- Job: ties a motor's laminated steel core and its end brackets to protective earth, which comes in through a circuit board.
- Datum: the core's rear face; distances run rearward.
- Core: 0.35 mm sheets with a 2.0 mm hole, open to the rear.
- Circuit board from 6.2 to 7.8 mm, with a 4.2 mm plated hole that is soldered to this part.
- Bracket: its face lies at 10.2 mm. An M2.5 screw comes through it and reaches forward to 6.2 mm, tightened to 0.4 N m.
- Compound is moulded round the part before the bracket goes on, so the part's end must lie flush at 10.2 mm.
- Yearly need: 60,000.

The part has to grip steel, take solder and hold a thread, and brass does all three. It is headed from wire, which wastes less metal than turning, then drilled, tapped and tinned for the solder.

The body is 4 mm across, which passes the board's 4.2 mm hole and leaves 0.75 mm of wall round an M2.5 thread. It is 10.2 mm long, so its end is flush with the bracket's face and the screw clamps metal on metal.

At the other end a tip is extruded and knurled to 2.08 mm, for a press fit in the 2.0 mm hole. It is 4 mm long and bites into eleven sheets. The step above it stops on the core and sets the height.

The thread is 5.5 mm deep for a screw that enters 4.0 mm, and the drill stops at 7 mm. That leaves 3.2 mm solid above the step.

CAD program (build123d, mm):

```python
"""Earth post. z = 0 is its tapped end, 10.2 mm behind the core's rear face; z runs forward, toward the core."""

from build123d import *

FRONT_L = 17.5
BODY_L = 60.5
REAR_Z = -FRONT_L - BODY_L
LEAD_IN = 0.3
M2_5 = (2.5, 0.45)
SHEET, SHEETS = 0.35, 120  # of stator and rotor alike
STACK = SHEET * SHEETS
STACK_FRONT = -25.8
STACK_REAR = STACK_FRONT - STACK
POST_D = 4
POST_L = STACK_REAR - REAR_Z
POST_TIP_D = 2.08
POST_TIP_L = 4
POST_TAP = 5.5
POST_DRILL = 7
UP = (Align.CENTER, Align.CENTER, Align.MIN)


def outline(points, plane=Plane.XY, rounds=()):
    """A polygon; rounds: (corner, radius)."""
    with BuildSketch() as sketch:
        with BuildLine():
            Polyline(*points, close=True)
        make_face()
        for corner, radius in rounds:
            fillet(sketch.vertices().sort_by_distance((*corner, 0))[0], radius)
    face = sketch.face()
    return plane * (face if face.normal_at().Z > 0 else -face)


def profile(*points):
    """Half the section of a round piece, as (radius, z), or (radius, z, rounding)."""
    return outline([p[:2] for p in points], Plane.XZ, [(p[:2], p[2]) for p in points if len(p) > 2])


POST_SECTION = [(0, 0), (POST_D / 2 - LEAD_IN, 0), (POST_D / 2, LEAD_IN), (POST_D / 2, POST_L), (POST_TIP_D / 2, POST_L),
                (POST_TIP_D / 2, POST_L + POST_TIP_L - LEAD_IN), (POST_TIP_D / 2 - LEAD_IN, POST_L + POST_TIP_L), (0, POST_L + POST_TIP_L)]


def post_blank():
    with BuildPart() as blank:
        revolve(profile(*POST_SECTION))
    return blank.part


blank = post_blank()
with BuildPart() as post:
    add(blank)
    Cylinder(M2_5[0] / 2, POST_TAP, align=UP, mode=Mode.SUBTRACT)
    Cylinder((M2_5[0] - M2_5[1]) / 2, POST_DRILL, align=UP, mode=Mode.SUBTRACT)

result = post.part
```
